- Crosses between two copper switch blades; depending on its place, it guides a slider, carries a small catch or holds a spacer.
- Blades: each 20 mm thick with a 10.0 mm hole, inner faces 52 mm apart and outer faces 92 mm apart. They must stay free to move a few tenths of a millimetre along the pin, but not come off it.
- Outside each blade there is 12 mm of room.
- Slider: 21 mm thick, in the middle of the gap. It lifts the blades by two pins at once with up to 360 N, so 180 N on each.
- Brass spacers with 10.2 mm bores also sit on it.
- Near 4000 A conductors, lightly greased.
- Eighteen in a switch: 5,400 a year.

The blades must float, so the pin is 92.8 mm long, 0.8 mm more than the pair is wide. Screws and washers then tighten on the pin's ends and not on the copper. Each end is tapped M6, 15 mm deep.

Those holes, drill point included, end 19.5 mm in, still within the blade. The free span across the gap is therefore solid. There, 180 N in the middle of 52 mm bends a 9.9 mm pin with about 25 MPa.

That diameter leaves 0.1 mm of play in the blades. The pin is sawn from bright stainless bar, faced and tapped in the lathe, and ground centreless, because slider and blades slide on it. Free-cutting 303 suits the 10,800 tapped holes a year and does not rust under thin grease.

The model, in OpenSCAD:

```openscad
// Guide pin. A little longer than the pair of blades is wide, so that they float on it.

$fn = 96;

blade_thick = 20;
blade_gap = 52;
blade_face = blade_gap / 2 + blade_thick;
guide_d = 10;
guide_float = 0.8;
guide_thread = [6, 15];
pitch = [[4, 0.7], [6, 1], [8, 1.25], [10, 1.5], [12, 1.75], [16, 2]];
tap_drill = [[4, 3.3], [6, 5], [8, 6.8], [10, 8.5], [12, 10.2], [16, 14]];
easy = 0.1;
edge = 0.3;
eps = 0.01;

// The room of a blind tapped hole, from z = 0 downward, with its drilled end.
module tapped(thread, depth) {
    drilled = depth + 3 * lookup(thread, pitch);
    r = lookup(thread, tap_drill) / 2;
    rotate_extrude()
        polygon([
            [0, eps], [0, -drilled - 0.6 * r], [r, -drilled],
            [r, -depth], [thread / 2, -depth], [thread / 2, eps]
        ]);
}

// A cylinder centred on the origin, with both its rims chamfered.
module chamfered_cylinder(r, h, c) {
    rotate_extrude()
        polygon([
            [0, -h / 2], [r - c, -h / 2], [r, -h / 2 + c],
            [r, h / 2 - c], [r - c, h / 2], [0, h / 2]
        ]);
}

length = 2 * blade_face + guide_float;

difference() {
    chamfered_cylinder((guide_d - easy) / 2, length, edge);
    for (a = [0, 180])
        rotate([a, 0, 0])
            translate([0, 0, length / 2])
                tapped(guide_thread[0], guide_thread[1]);
}
```
